The lid of a vacuum lock is held down by a swinging latch on the lock's front wall. We need the bracket that carries the latch's pivot. Datum is the pivot axis, which is level and lies 18 mm in front of the wall.

- The wall is aluminium, 25 mm thick, with vacuum behind it: no hole may go through.
- The latch is 54 mm wide, with a 0.5 mm spring washer on its right side.
- It turns on an M6 x 90 screw in a 6.4 mm hole; the screw's end needs about 13 mm in a knob on the right.
- Near the pivot the latch reaches 9 mm toward the wall. Its heel is a 5 mm radius about a point 4 mm below the axis and 4 mm toward the wall. Its foot is flat, 9 mm below the axis, and ends in front in a 4 mm radius about a point 5 mm below the axis and 16 mm away from the wall's side.
- The latch must stop at 25° open, its top swinging away from the wall.
- Upward pull at the pivot: 300 N at most.
- Clean room, hand operated; 40 a year.

The bracket is also the latch's stop, and that sets its base. At 25° the heel's centre lies 4 cos 25° + 4 sin 25° = 5.3 mm toward the wall, and its radius adds 5. The base's face must be 10.3 mm from the axis, so the base is 7.7 mm thick.

The base's face alone would not hold the latch. The heel bears only 1.9 mm below the axis, and at no angle does it reach beyond 5.66 + 5 = 10.66 mm. The screw's play in the 6.4 mm holes of lugs and latch lets the latch move out by 0.4 mm, which puts the face 10.7 mm away, and the latch could slip past 25° and fall open. So a ledge under the latch's foot stops it, 50 mm wide and 8 mm thick, with its top 15.3 mm below the axis and its front edge 16 mm in front of the axis; the base runs down to carry it. At 25° the foot's front corner reaches 16 sin 25° + 5 cos 25° + 4 = 15.3 mm below the axis. It bears there 12.4 mm in front of the axis, where the same play costs only 2°. Even 1000 N there would bend the ledge's root, 22.7 mm behind, with only 43 MPa. The ledge is narrower than the latch, so that the washer can be slipped in past it from below.

Two lugs stand 54.6 mm apart, which takes latch and washer. The left one is 6 mm wide and the right one 16.4 mm. Together they make a 77 mm grip and leave 13 mm of screw for the knob.

Two M4 screws hold the base, with their heads sunk clear of the latch. The pull's moment is 300 x 18 = 5400 N mm. Over the 9 mm from the screws to the upper edge this loads each with 300 N, which is little for M4. They end blind in the wall.

I mill it from 6061 in one piece, with the gap cut last. For 40 a year no tool is worthwhile.

The model, in build123d:

```python
"""Latch bracket. The origin is not on the pivot: the pivot's axis runs along x at y = -385, z = 127, and the wall's face is at y = -367; z is up."""

from build123d import *

CUT = Mode.SUBTRACT
HERE = (Location(),)
WAY = {"+x": (1, 0, 0), "-x": (-1, 0, 0), "+y": (0, 1, 0), "-y": (0, -1, 0), "+z": (0, 0, 1), "-z": (0, 0, -1)}
ACROSS = {"+x": "+y", "-x": "-y", "+y": "-x", "-y": "+x", "+z": "+x", "-z": "+x"}


def point(along, spot, level):
    u, v = spot
    return {"x": (level, u, v), "y": (u, level, v), "z": (u, v, level)}[along[-1]]


def facing(at, way, turn=0):
    """A frame whose z looks along way; its y is up where way is level."""
    return Location(Plane(at, WAY[ACROSS[way]], WAY[way])) * Rot(0, 0, turn)


def grid(us, vs):
    return [(u, v) for u in us for v in vs]


def middle(pair):
    return (pair[0] + pair[1]) / 2


def extent(pair):
    return pair[1] - pair[0]


class Screws:
    """Like screws that go in along way; their heads bear at level, and they pass grip before the thread takes them."""

    def __init__(self, kind, d, length, grip, way, level, spots, sink=0, frames=HERE, stuff="Stainless"):
        self.kind, self.d, self.length, self.grip, self.way = kind, d, length, grip, way
        self.level, self.spots, self.sink, self.frames, self.stuff = level, spots, sink, frames, stuff

    @property
    def name(self):
        return f"{self.stuff} {HEADS[self.kind]} screw M{self.d}x{self.length}"

    def seats(self, frames=None):
        back = {"+": "-", "-": "+"}[self.way[0]] + self.way[1]
        return [frame * facing(point(self.way, spot, self.level), back) for frame in frames or self.frames for spot in self.spots]


CAP, BUTTON, HEX = "ISO4762", "ISO7380", "ISO4017"
HEADS = {CAP: "cap", BUTTON: "button", HEX: "hexagon"}
CLEARANCE = {3: 3.4, 4: 4.5, 5: 5.5, 6: 6.6, 8: 9, 10: 11, 12: 13.5}
CAP_HEAD = {3: (5.5, 2.5), 4: (7, 3), 5: (8.5, 4), 6: (10, 5), 8: (13, 6), 10: (16, 8), 12: (18, 10)}  # across, key
LOCK_Y = (-367, 245)
LATCH_X = 27
LATCH_PIVOT = (LOCK_Y[0] - 18, 127)
LATCH_BASE_T, LATCH_LUGS = 7.7, ((-33, -LATCH_X), (LATCH_X + 0.6, 44))
LEDGE_X, LEDGE_OUT, LEDGE_Z = 25, 16, (LATCH_PIVOT[1] - 23.3, LATCH_PIVOT[1] - 15.3)  # the latch's foot stops on it at 25 degrees
LATCH_BRACKET_SCREW = Screws(CAP, 4, 12, 3.5, "+y", LOCK_Y[0] - 3.5, grid((-15, 15), [LATCH_PIVOT[1] + 4]), LATCH_BASE_T - 3.5)


def span(size):
    return sorted(size) if isinstance(size, (tuple, list)) else (-size, size)


def about(centre, half):
    return centre - half, centre + half


def across(along, reach):
    return Plane(point(along, (0, 0), span(reach)[0]), WAY["+y" if along == "x" else "+x"], WAY["-y" if along == "y" else "+" + along])


def pull(sketch, along, reach, mode):
    extrude(sketch, extent(span(reach)), dir=WAY["+" + along], mode=mode)


def block(x, y, z, r=0, along="z", mode=Mode.ADD):
    """An extruded rectangle, with corners of r."""
    u, v, reach = {"x": (y, z, x), "y": (x, z, y), "z": (x, y, z)}[along]
    pads(along, [(middle(span(u)), middle(span(v)))], (extent(span(u)) / 2, extent(span(v)) / 2), reach, r, mode)


def pads(along, spots, half, reach, r=0, mode=Mode.ADD):
    with BuildSketch(across(along, reach)) as outline:
        with Locations(*spots):
            RectangleRounded(2 * half[0], 2 * half[1], r) if r else Rectangle(2 * half[0], 2 * half[1])
    pull(outline.sketch, along, reach, mode)


def prism(along, points, reach, mode=Mode.ADD):
    """An extruded polygon; a third number rounds that corner."""
    with BuildSketch(across(along, reach)) as outline:
        Polygon(*[p[:2] for p in points], align=None)
        for u, v, r in [p for p in points if len(p) == 3]:
            fillet(outline.vertices().sort_by_distance((u, v, 0))[0], r)
    pull(outline.sketch, along, reach, mode)


def rods(along, spots, d, reach, mode=Mode.ADD):
    with BuildSketch(across(along, reach)) as outline:
        with Locations(*spots):
            Circle(d / 2)
    pull(outline.sketch, along, reach, mode)


def holes(along, spots, d, reach):
    rods(along, spots, d, reach, CUT)


def drilled(frames, d, z):
    with Locations(*[frame * Pos(0, 0, middle(z)) for frame in frames]):
        Cylinder(d / 2, extent(z), mode=CUT)


def clear(screws, frames=None):
    """Clearance holes, and counterbores where the heads are sunk."""
    drilled(screws.seats(frames), CLEARANCE[screws.d], (-screws.grip - 0.1, 0.1))
    if screws.sink:
        drilled(screws.seats(frames), CAP_HEAD[screws.d][0] + 1, (0, screws.sink))


with BuildPart() as bracket:
    heights = about(LATCH_PIVOT[1], 13)
    block((LATCH_LUGS[0][0], LATCH_LUGS[1][1]), (LOCK_Y[0] - LATCH_BASE_T, LOCK_Y[0]), (LEDGE_Z[0], heights[1]))
    block(LEDGE_X, (LATCH_PIVOT[0] - LEDGE_OUT, LOCK_Y[0]), LEDGE_Z)
    for lug in LATCH_LUGS:
        prism("x", [*grid([LOCK_Y[0] - LATCH_BASE_T], heights), (LATCH_PIVOT[0] - 9, heights[1] - 4, 6), (LATCH_PIVOT[0] - 9, heights[0] + 4, 6)], lug)
    holes("x", [LATCH_PIVOT], 6.4, 50)
    clear(LATCH_BRACKET_SCREW)

result = bracket.part
```
